A small rotary unit turns work under a welding beam. Its housing holds the spindle's bearings and the geared motor, and bolts to a tilting cradle.

Datum: the face that takes the gearbox, on the spindle's axis, x toward the chuck, in mm.
- Gearbox: 40 pilot, 3 long, four M5 on a 70 circle.
- Bearings 25 x 37 x 7 at x 12 to 19 and 32 to 39, their outer rings held on the sides that face each other. Behind them a lock nut of 36 diameter.
- Seal 28 x 37 x 6 at x 41. The spindle's flange turns from x 49.
- Cradle: flat seat 46 below the axis, M6 screws from below at x 8 and 27, 18 each side.
- M8 x 1 sensor above, at x 25.5, aimed at the axis. A set screw is reached there too.
- Cheeks stand 84 apart.
- Bearing load 0.45 kN, torque up to 10 N m.
- 100 a year.

Bearings, seal and gearbox must share one axis, so I mill the housing from a solid block of 6061-T6 and cut these seats in one set-up. It is 47 mm long, leaving 2 mm to the turning flange, and 70 mm wide between the cheeks.

Bearings and seal have the same 37 mm outside diameter, so one straight bore serves all three, finished to 36.98 mm for a firm fit. Shoulders would break that bore. Instead, two 1.6 mm grooves of 39 mm diameter take circlips, which stop the outer rings at x 19 and 32.

The rear 12 mm opens to 40 mm: it centres the gearbox, gives the lock nut room and lets the rear bearing in. At least 15 mm of wall remains beside the bore, enough for the blind M5 threads. Four M6 threads, 13 mm deep, hold the cradle.

One hole in the top serves the sensor and, before that is fitted, the key for the set screw. The aluminium is left bare.

The model, in FreeCAD:

```python
"""Spindle housing. The origin is the cradle's tilt pivot, with x toward the chuck and z up; the brief's datum lies at x = 65, z = 72."""

import math

import FreeCAD as App
import Part
from FreeCAD import Vector

RIGHT = Vector(1, 0, 0)
LEFT = Vector(-1, 0, 0)
UP = Vector(0, 0, 1)
DOWN = Vector(0, 0, -1)
BOTH = (-1, 1)
PITCH = {3: 0.5, 4: 0.7, 5: 0.8, 6: 1, 8: 1.25, 10: 1.5}  # ISO coarse threads
THREAD_DEPTH = dict(gearbox=11, housing=13)  # blind holes
LEAD_IN = 0.4  # chamfer at the mouth of seats
MOTOR_CIRCLE = 70
MOTOR_SCREWS = [(a * MOTOR_CIRCLE / 2 * math.sqrt(0.5), b * MOTOR_CIRCLE / 2 * math.sqrt(0.5)) for a in BOTH for b in BOTH]
CHUCK_Z = 72
SEAT_Z = 10
CRADLE_TOP = 26
CRADLE_SCREWS = [(x, s * 18, SEAT_Z) for x in (73, 92) for s in BOTH]
QUILL_X, QUILL_W, QUILL_R = (65, 112), 70, 10  # spindle housing
QUILL_MOUTH, QUILL_SEAT = 40, 37
QUILL_BORE = QUILL_SEAT - 0.02  # N7
BORE_CLIP_T, BORE_GROOVE_D, BORE_GROOVE_W = 1.5, 39, 1.6  # the groove of DIN 472, 37, which takes a JV 37 ring
SPINDLE_BEARING_X, SPINDLE_BEARING_B = (77, 97), 7  # 6805
SET_SCREW_X = 90.5


def holes(shape, points, way, d, depth):
    """Holes into a face that looks along way."""
    for p in points:
        shape = shape.cut(Part.makeCylinder(d / 2, depth, Vector(*p), way * -1))
    return shape


def seats(shape, points, way, d, depth):
    """Reamed or bored holes with a lead-in."""
    shape = holes(shape, points, way, d, depth)
    return lead_in(shape, points, way, d)


def lead_in(shape, points, way, d):
    for p in points:
        shape = shape.cut(Part.makeCone(d / 2 + LEAD_IN, d / 2 - LEAD_IN, 2 * LEAD_IN, Vector(*p), way * -1))
    return shape


def core(m):
    return round(m - PITCH[m], 2)


def blind_threads(shape, points, way, m, depth):
    """The tap drill goes three pitches deeper than the thread."""
    shape = holes(shape, points, way, m, depth)
    return holes(shape, points, way, core(m), depth + 3 * PITCH[m])


QUILL_TAPS = [(x, y, CRADLE_TOP) for x, y, _ in CRADLE_SCREWS]
GEARBOX_TAPS = [(QUILL_X[0], y, CHUCK_Z + z) for y, z in MOTOR_SCREWS]
BORE_CLIP_X = (SPINDLE_BEARING_X[0] + SPINDLE_BEARING_B, SPINDLE_BEARING_X[1] - BORE_CLIP_T)  # the outer rings lie against them
BORE_GROOVES = [(x, 0, CHUCK_Z) for x in (BORE_CLIP_X[0] + BORE_CLIP_T - BORE_GROOVE_W, BORE_CLIP_X[1])]
HOME_AT = (SET_SCREW_X, 0, CHUCK_Z + QUILL_W / 2)

(rear, nose), top = QUILL_X, CHUCK_Z + QUILL_W / 2
housing = Part.makeBox(nose - rear, QUILL_W, top - CRADLE_TOP, Vector(rear, -QUILL_W / 2, CRADLE_TOP))
top_edges = [e for e in housing.Edges if e.BoundBox.XLength > 1 and abs(e.CenterOfMass.z - top) < 0.01]
housing = housing.makeFillet(QUILL_R, top_edges)
housing = seats(housing, [(nose, 0, CHUCK_Z)], RIGHT, QUILL_BORE, nose - rear)
housing = seats(housing, [(rear, 0, CHUCK_Z)], LEFT, QUILL_MOUTH, SPINDLE_BEARING_X[0] - rear)  # gearbox pilot and room for the lock nut
housing = holes(housing, BORE_GROOVES, LEFT, BORE_GROOVE_D, BORE_GROOVE_W)
housing = blind_threads(housing, GEARBOX_TAPS, LEFT, 5, THREAD_DEPTH["gearbox"])
housing = blind_threads(housing, QUILL_TAPS, DOWN, 6, THREAD_DEPTH["housing"])
housing = holes(housing, [HOME_AT], UP, 8, QUILL_W / 2)  # M8 x 1 for the home sensor; the set screw goes in through it

result = housing.removeSplitter()
Part.show(result)
```
